When a 2.9 kg balancing robot topples backwards, two push buttons at the rear of its 163 mm round top deck must not be the part that meets the floor; one guard a year is to stand behind them. From the deck's centre, x forward, the button caps, 7.3 mm across and reaching 7.8 mm above the deck, are at (−45.8, ±42.5), a row of keys begins at x = −47.2, and a control's nut, 11.5 mm over its corners, stands at (−56.5, 0) under a knob whose underside is 6.5 mm above the deck. The deck's rear M4 screws at (−67, ±25.6) pass through the guard and each pull down with 15 N when the robot is lifted, and a 40 mm long hose bumper, centred on x = −78.5, wraps the rear edge, with ties through (−65, ±12.5).

The guard has to lie behind the buttons yet leave them free for a finger, so it becomes a crescent along the deck's rear edge, 108 mm wide. Its back curves from x = −78 in the middle to −54 at the ends, inside the deck's rim and inside the hose.

At each button the front edge is hollowed to a 14 mm radius. The horn beyond it, its tip rounded to 1 mm, reaches forward to x = −47.8, and the cap keeps about 2.7 mm of clearance. Between the buttons the edge stops at x = −48.5, just short of the keys.

The thickness is 6 mm, the most that stock sheet gives under a knob at 6.5 mm. The caps still stand 1.8 mm higher, so the guard shields them from a floor that comes from behind, not from above. Acetal is tough and slides on the floor instead of chipping, and at one a year it is routed from sheet.

A 12.5 mm hole clears the control's nut. The screws get 4.5 mm holes and the ties 5 mm.

CAD program (FreeCAD, mm):

```python
"""Guard. The curved black plate that stands between the buttons and the floor in a fall."""

import math

import FreeCAD as App
import Part
from FreeCAD import Vector

CLEAR = {2: 2.4, 2.5: 2.9, 3: 3.4, 4: 4.5, 5: 5.5, 6: 6.6}
POST_X, POST_Y, FRONT_POST_X = -67, 25.6, 69.4
POSTS = [(POST_X, -POST_Y), (POST_X, POST_Y), (FRONT_POST_X, 0)]
TOP_BUMPER = (-78.5, 40, 27, 18)
TOP_TIES = (-12.5, 12.5)
TIE_HOLE_D = 5
GUARD_T, GUARD_BACK, GUARD_HALF, GUARD_TIP, GUARD_WAIST, GUARD_NOSE, GUARD_KNOB_HOLE = 6, -78, 54, (-54, -46), (-52, 40), -48.5, 12.5
KNOB_X = -56.5


def tie_holes(bumper, ties):
    return [(bumper[0] + bumper[2] / 2, y) for y in ties]


def arc(start, middle, end):
    return Part.Arc(Vector(*start), Vector(*middle), Vector(*end)).toShape()


def line(start, end):
    return Part.LineSegment(Vector(*start), Vector(*end)).toShape()


def radius_arc(start, end, radius):
    """The short arc from start to end that bulges to the left of the way there."""
    dx, dy = end[0] - start[0], end[1] - start[1]
    chord = math.hypot(dx, dy)
    sagitta = radius - math.sqrt(radius**2 - (chord / 2) ** 2)
    middle = ((start[0] + end[0]) / 2 - dy / chord * sagitta, (start[1] + end[1]) / 2 + dx / chord * sagitta)
    return arc(start, middle, end)


GUARD_HOLES = {CLEAR[4]: POSTS[:2], TIE_HOLE_D: tie_holes(TOP_BUMPER, TOP_TIES), GUARD_KNOB_HOLE: [(KNOB_X, 0)]}

(back, tip), (waist, waist_y) = GUARD_TIP, GUARD_WAIST
flat = Part.Wire([
    arc((back, GUARD_HALF), (GUARD_BACK, 0), (back, -GUARD_HALF)),
    line((back, -GUARD_HALF), (tip, -GUARD_HALF)),
    radius_arc((tip, -GUARD_HALF), (waist, -waist_y), 14),
    arc((waist, -waist_y), (GUARD_NOSE, 0), (waist, waist_y)),
    radius_arc((waist, waist_y), (tip, GUARD_HALF), 14),
    line((tip, GUARD_HALF), (back, GUARD_HALF)),
])
guard = Part.Face(flat).extrude(Vector(0, 0, GUARD_T))
corners = [e for e in guard.Edges if e.BoundBox.ZLength > GUARD_T / 2 and abs(e.CenterOfMass.y) > waist_y + 1]
guard = guard.makeFillet(1, corners)
for d, places in GUARD_HOLES.items():
    for x, y in places:
        guard = guard.cut(Part.makeCylinder(d / 2, GUARD_T + 2, Vector(x, y, -1)))

result = guard
Part.show(result)
```
